- Job: weatherproof lid over the flight electronics of a crop-spraying drone. Satellite signals must pass through it.
- Datum: centre of the rim plane, z up, nose toward -y.
- Rim: follows the frame's edge, with corners at (155, 34), (133, 56), (131, 72), (107, 117), (48, 151) and (42, 161), mirrored about both axes. It presses on a sponge strip 3.2 mm wide.
- Fixing points: six M3 threaded bosses, flush with z = 0, on a 140 mm radius at 0, 60, 120, 180, 240 and 300 degrees from +x. Their washers are 7 mm across.
- Nose: a camera hood 122 mm wide stands against the frame's front and rises to z = 9. From z = 4 up, the back of its lip is at y = -160.6.
- Contents: a satellite unit 54 mm across at (0, 92), 51 mm high; leads elsewhere rise to 32 mm.
- Environment: full sun, pesticide, dust and water jets to IP65.
- 3,000 a year.

The lid must seal all round, stand years of sun and let radio through. That points to a plastic skin; ASA holds up outdoors without paint. At 3,000 a year, injection moulding gives the curved shape and screw wells in one shot.

The wall is 2.2 mm. From the cornered rim the skin flows into a broad swell 64 mm high, placed toward the tail to clear the 51 mm satellite unit. Elsewhere it stays lower. The sides lean inward all the way up, so the part leaves a mould that opens at the rim.

The screws stand in wells sunk to the rim's level, so short screws clamp a 2.2 mm floor directly on the bosses. The wells are 8.8 mm across for the 7 mm washers. Their 4.3 mm holes leave 0.65 mm round an M3 screw for both parts to stray. At the nose the camera hood's lip leaves less than 0.1 mm, so the lid is pushed toward the tail before its screws are tightened. Corners on the hollow side have 1.1 mm radii.

CAD program (CadQuery, mm):

```python
"""Canopy."""

import math
import cadquery as cq

DRAFT = 0.6  # least draft of mouldings, degrees
ROOT_R = 1.1  # where the walls, ribs and bosses of a moulding meet
ARMS = 6
ARM_ANGLES = [360 / ARMS * k for k in range(ARMS)]
FRAME_TOP = 32
NOSE_Y, NOSE_HALF = 161, 42
ARM_FACE_R, ARM_FACE_HALF = 155, 34
WAIST = [(131, 72), (133, 56)]
CANOPY_SCREW_R = 140
COVER_WALL = 2.2
CROWN = [(0, 155, -161, 161, 2.1, 1), (7, 155, -161, 161, 2.1, 1), (14, 152, -160, 157, 2.1, 0.85), (21, 143, -156, 152, 2.1, 0.45), (27, 128, -146, 147, 2.2, 0.15), (32, 108, -131, 144, 2.3, 0),
         (36, 90, -113, 142, 2.5, 0), (40, 79, -92, 140, 2.8, 0), (48, 73, -48, 134, 3, 0), (57, 65, 0, 118, 3, 0), (63, 42, 30, 92, 2.5, 0), (64, 5, 56, 66, 2, 0)]
CROWN_POINTS, CROWN_CORNER, CROWN_DRAFT = 120, 9, 2
CANOPY_HOLE, CANOPY_WELL, CANOPY_WELL_TOP = 4.3, 8.8, 44  # room for both mouldings to stray


def lean(depth, angle=DRAFT):
    return abs(depth) * math.tan(math.radians(angle))


def polar(r, angle, side=0):
    """The point r along a ray and side to the left of it."""
    c, s = math.cos(math.radians(angle)), math.sin(math.radians(angle))
    return (r * c - side * s, r * s + side * c)


def both_sides(half):
    """An outline that is symmetric about the x axis, from its half at y > 0."""
    return half + [(x, -y) for x, y in reversed(half) if y]


def inset(points, by):
    """An anticlockwise outline with each side moved inward."""
    moved = []
    for a, b, c in zip(points[-1:] + points, points, points[1:] + points[:1]):
        u, v = ((cq.Vector(q) - cq.Vector(p)).normalized() for p, q in ((a, b), (b, c)))
        shift = cq.Vector(0, 0, 1).cross(u + v) * (by / (1 + u.dot(v)))
        moved.append((b[0] + shift.x, b[1] + shift.y))
    return moved


_quarter = [(ARM_FACE_R, ARM_FACE_HALF), *reversed(WAIST), polar(ARM_FACE_R, 60, -ARM_FACE_HALF), polar(ARM_FACE_R, 60, ARM_FACE_HALF), (NOSE_HALF, NOSE_Y)]
BODY_PLAN = both_sides(_quarter + [(-x, y) for x, y in reversed(_quarter)])
RIM_PLAN = inset(BODY_PLAN, lean(FRAME_TOP))
CANOPY_SCREWS = [polar(CANOPY_SCREW_R, a) for a in ARM_ANGLES]


def rim_edges():
    """The rim with rounded corners, anticlockwise from the middle of its tail."""
    tail = (0, max(y for x, y in RIM_PLAN))
    first = len(_quarter)
    corners = [cq.Vector(p) for p in (tail, *RIM_PLAN[first:], *RIM_PLAN[:first], tail)]
    edges, at = [], corners[0]
    for a, b, c in zip(corners, corners[1:], corners[2:]):
        u, v = (b - a).normalized(), (c - b).normalized()
        reach = CROWN_CORNER * math.tan(u.getAngle(v) / 2)
        start, end = b - u * reach, b + v * reach
        edges += [cq.Edge.makeLine(at, start), cq.Edge.makeTangentArc(start, u, end)]
        at = end
    return edges + [cq.Edge.makeLine(at, corners[-1])]


def point_along(edges, distance):
    """The point at a distance along a chain of edges."""
    for edge in edges:
        length = edge.Length()
        if distance <= length:
            return edge.positionAt(distance / length)
        distance -= length
    return edges[-1].endPoint()


def eased(rows):
    """The rows with every corner between them cut off, so that a loft through them flows."""
    return [rows[0], *(tuple(u + (v - u) * t for u, v in zip(a, b)) for a, b in zip(rows, rows[1:]) for t in (0.25, 0.75)), rows[-1]]


def crown_contours():
    """Points round each contour; they pass from the frame's cornered rim to the oval of the swell."""
    edges = rim_edges()
    length = sum(edge.Length() for edge in edges)
    points = [point_along(edges, length * k / CROWN_POINTS) for k in range(CROWN_POINTS)]
    rim = [(p.x / ARM_FACE_R, p.y / NOSE_Y) for p in points]
    contours = []
    for z, half, front, rear, fullness, share in eased(CROWN):
        sizes = [(share + (1 - share) / (abs(u) ** fullness + abs(v) ** fullness) ** (1 / fullness)) * (1 - lean(z, CROWN_DRAFT) / NOSE_Y) for u, v in rim]
        contours.append([cq.Vector(half * u * size, (front + rear + (rear - front) * v * size) / 2, z) for (u, v), size in zip(rim, sizes)])
    return contours


def crown(wall):
    """The canopy's outer body, or the room that a wall leaves in it."""
    contours, sections, up = crown_contours(), [], cq.Vector(0, 0, 1)
    for i, ring in enumerate(contours):
        if i == len(contours) - 1:
            normals = [up] * CROWN_POINTS
        else:
            normals = [(ring[(k + 1) % CROWN_POINTS] - ring[k - 1]).cross(contours[i + 1][k] - contours[i - 1][k] if i else up).normalized() for k in range(CROWN_POINTS)]
        spline = cq.Edge.makeSpline([p - n * wall for p, n in zip(ring, normals)], periodic=True, parameters=list(range(CROWN_POINTS + 1)))
        sections.append(cq.Wire.assembleEdges([spline]))
    return cq.Workplane(obj=cq.Solid.makeLoft(sections))


def at_screws(shape):
    """A copy of the shape at each screw."""
    return cq.Workplane("XY").pushPoints(CANOPY_SCREWS).eachpoint(lambda loc: shape.moved(loc))


def make_canopy():
    """One smooth skin: a broad, low swell grows out of the nose and falls to the tail."""
    r = CANOPY_WELL / 2
    boss_r, boss_height = r + 1.8, CANOPY_WELL_TOP + 1
    boss = cq.Solid.makeCone(boss_r, boss_r + lean(boss_height, 1), boss_height, cq.Vector(0, 0, -1))
    room = crown(COVER_WALL).cut(at_screws(boss))

    well = (
        cq.Workplane(obj=cq.Solid.makeCone(r, r + lean(CANOPY_WELL_TOP, 1), CANOPY_WELL_TOP + 3 - COVER_WALL, cq.Vector(0, 0, COVER_WALL)))
        .faces("<Z")
        .edges()
        .fillet(0.5)
    )
    holes = cq.Workplane("XY").pushPoints(CANOPY_SCREWS).circle(CANOPY_HOLE / 2).extrude(COVER_WALL)

    # the bosses are rounded where they run into the skin
    boss_roots = cq.selectors.BoxSelector((-NOSE_Y, -NOSE_Y, 1), (NOSE_Y, NOSE_Y, CANOPY_WELL_TOP), boundingbox=True)
    return (
        crown(0)
        .cut(room)
        .edges(boss_roots)
        .fillet(ROOT_R)
        .cut(at_screws(well.val()))
        .cut(holes)
    )


result = make_canopy()
```
